Please close the slanting lower face of the hollow neck that carries a robot's cables. The face is flat and 80 mm wide. Measured up the slope from the line where its plane meets the base's rear plate, it runs from 4.1 to 62.3 mm and has M3 threads at 14 and 54 mm, 33.5 mm either side of its middle. The cable way between them is 54 mm wide and open along the whole face. The base's rear plate adjoins the lower edge, and another cover starts at the upper one.

Fitters take the cover off to reach the harness. It carries no load, but it must match the painted robot and be earthed through its screws. The workshop is dry, and we need 500 a year.

This is a flat lid with four holes, so it is laser cut from sheet and needs no bend. I choose 1 mm DC01. The widest unsupported part is the 54 mm cable way, and nothing presses on it.

The cover is as wide as the face, 80 mm, so it rests on 13 mm of rim at each side. It is 59.3 mm long and runs from 2.5 to 61.8 mm up the slope. That keeps it clear of the rear plate and of the cover above, so it can be lifted off without loosening its neighbours. The corners have a 2 mm radius.

The holes are 3.4 mm for M3. The sheet is powder coated, which would insulate it, so two of the screws get serrated washers that bite through the coat to the steel.

The part in CadQuery (millimetres):

```python
"""Heel cover."""

import math
import cadquery as cq

BASE_REAR = 171
PANEL_T = 3
PANEL_FACE = BASE_REAR + PANEL_T
NECK_BACK = 216
NECK_BOX_HALF = 40
NECK_FOOT_Z, NECK_HEEL_Z = 222, 268
COVER_T = 1


def grid(xs, ys):
    return [(x, y) for x in xs for y in ys]


HEEL_L = math.hypot(NECK_HEEL_Z - NECK_FOOT_Z, NECK_BACK - PANEL_FACE)
BOX_RIM_Y = 33.5
HEEL_TAPS = grid((-BOX_RIM_Y, BOX_RIM_Y), (14, 54))

cover = (
    cq.Workplane("XY")
    .center(0, HEEL_L / 2 + 1)
    .rect(2 * NECK_BOX_HALF, HEEL_L - 3)
    .extrude(COVER_T)
    .edges("|Z")
    .fillet(2)
    .faces(">Z")
    .workplane(origin=(0, 0, COVER_T))
    .pushPoints(HEEL_TAPS)
    .hole(3.4)
)

result = cover
```
